Under each rotor pod of a small quadcopter, a removable lid must keep fingers away from a gear pair. Taking the rotor axis and the shell joint as datum, the opening is a teardrop of 11.1 mm radius round the rotor axis and 4.3 mm round the motor axis, 10.8 mm inboard, and its rim has an upper edge 7.7 mm below the joint to hold on to; inside turn a gear of 19.2 mm diameter down to 11.2 mm, its hub down to 12 mm, and a 3.5 mm pinion down to 11.6 mm. The underside of the motor holder, also 7.7 mm below the joint, lies over the lid's rim at the tail and at both sides. The lid goes on from below without screws, comes off with a small blade and carries no load but its own weight; 200,000 are needed a year.

With no load to carry, this can be a thin PP cup that snaps in. The walls are 0.75 mm. At its rim the outline is 0.1 mm smaller than the opening all round, and the floor leaves 0.75 mm under the gear's hub. The rim ends 0.05 mm below the motor holder, which keeps the cover from being pushed up into the gear.

Three barbs round the large end reach over the opening's upper edge and hold by 0.4 mm. They are ramped both ways, so the cover snaps in and can also be levered out. A closed cup would be too stiff to let them pass, so slots on both sides turn each barb's wall into a tongue. A notch in the tail takes the blade.

The walls have 1.5° of draft and the outer bottom edge is rounded by 0.8 mm. Five 3.4 mm holes pierce the floor.

The part in build123d (millimetres):

```python
"""Gear cover."""

import math
from build123d import *

WALL = 0.75  # in PP
DRAFT = 0.6
MODULE = 0.3
PINION_TEETH = 9
GEAR_TEETH = 63
CENTRES = MODULE * (PINION_TEETH + GEAR_TEETH) / 2
HOLDER_Z = -7.7
COVER_R = 11
COVER_TAIL = 4.2
COVER_Z = -13.5
COVER_BARBS, BARB_ANGLE, COVER_BARB, COVER_SLOT_Z = (0, 115, -115), 20, 0.5, -10.4


def on_arm(arm, u, v, z=0):
    c, s = math.cos(math.radians(arm)), math.sin(math.radians(arm))
    return (u * c - v * s, u * s + v * c, z)


def drafted(outline, tip, root, draft=DRAFT):
    """An outline in the XY plane, drawn from root to tip with draft."""
    prism = Solid.extrude(Pos(0, 0, root) * outline, (0, 0, tip - root))
    return prism.draft(prism.faces().filter_by(Plane.XY, reverse=True), Plane((0, 0, root), z_dir=(0, 0, tip - root)), draft)


def rib(long, wide, tip, root, x=0, y=0, corner=0, draft=DRAFT):
    """A drafted rib or pocket along z, long in x and wide in y at its tip."""
    grow = abs(tip - root) * math.tan(math.radians(draft))
    face = Face.make_rect(long + 2 * grow, wide + 2 * grow)
    return drafted(Pos(x, y) * (face.fillet_2d(corner + grow, face.vertices()) if corner else face), tip, root, draft)


def teardrop(grow=0.0):
    """The outline round main gear and pinion."""
    big, small = COVER_R + grow, COVER_TAIL + grow
    turn = math.degrees(math.acos((small - big) / CENTRES))
    a = [Vector(on_arm(t, big, 0)) for t in (-turn, 0, turn)]
    b = [Vector(on_arm(t, small, 0)) - Vector(CENTRES, 0) for t in (turn, 180, -turn)]
    return Face(Wire([Edge.make_three_point_arc(*a), Edge.make_line(a[2], b[0]), Edge.make_three_point_arc(*b), Edge.make_line(b[2], a[0])]))


def cover_slots(grow=0.0):
    """Slots that free each barb's tongue, and a notch in the tail for a blade to lever the cover off."""
    beside = [Rot(0, 0, turn + way * (BARB_ANGLE / 2 + 3.4)) * rib(3, 1.1 + 2 * grow, COVER_SLOT_Z - grow, 0, COVER_R - 0.4, draft=1.5) for turn in COVER_BARBS for way in (1, -1)]
    return [*beside, rib(3, 3 + 2 * grow, COVER_Z + 1.3 - grow, 0, -CENTRES - COVER_TAIL + 0.4, draft=1.5)]


top = HOLDER_Z - 0.05
with BuildPart() as barb:  # ramped both ways, so that it snaps in and out
    with BuildSketch(Plane.XZ.rotated((0, 0, -BARB_ANGLE / 2))):
        inner, tip = COVER_R - WALL, COVER_R + COVER_BARB
        Polygon((inner, top), (COVER_R, top), (tip, top + 0.4), (tip, top + 0.6), (COVER_R - 0.1, top + 1.7), (inner + 0.05, top + 1.7), align=None)
    revolve(axis=Axis.Z, revolution_arc=BARB_ANGLE)
with BuildPart() as cover:
    add(drafted(teardrop(), COVER_Z, top, 1.5))
    fillet(cover.edges().group_by(Axis.Z)[0], 0.8)
    add(drafted(teardrop(-WALL), COVER_Z + WALL, top, 1.5), mode=Mode.SUBTRACT)
    add(cover_slots(), mode=Mode.SUBTRACT)
    for turn in COVER_BARBS:
        add(barb.part, rotation=(0, 0, turn))
    with Locations((0, 0, COVER_Z)):
        with PolarLocations(6, 5):
            Cylinder(1.7, 4, mode=Mode.SUBTRACT)

result = cover.part
```
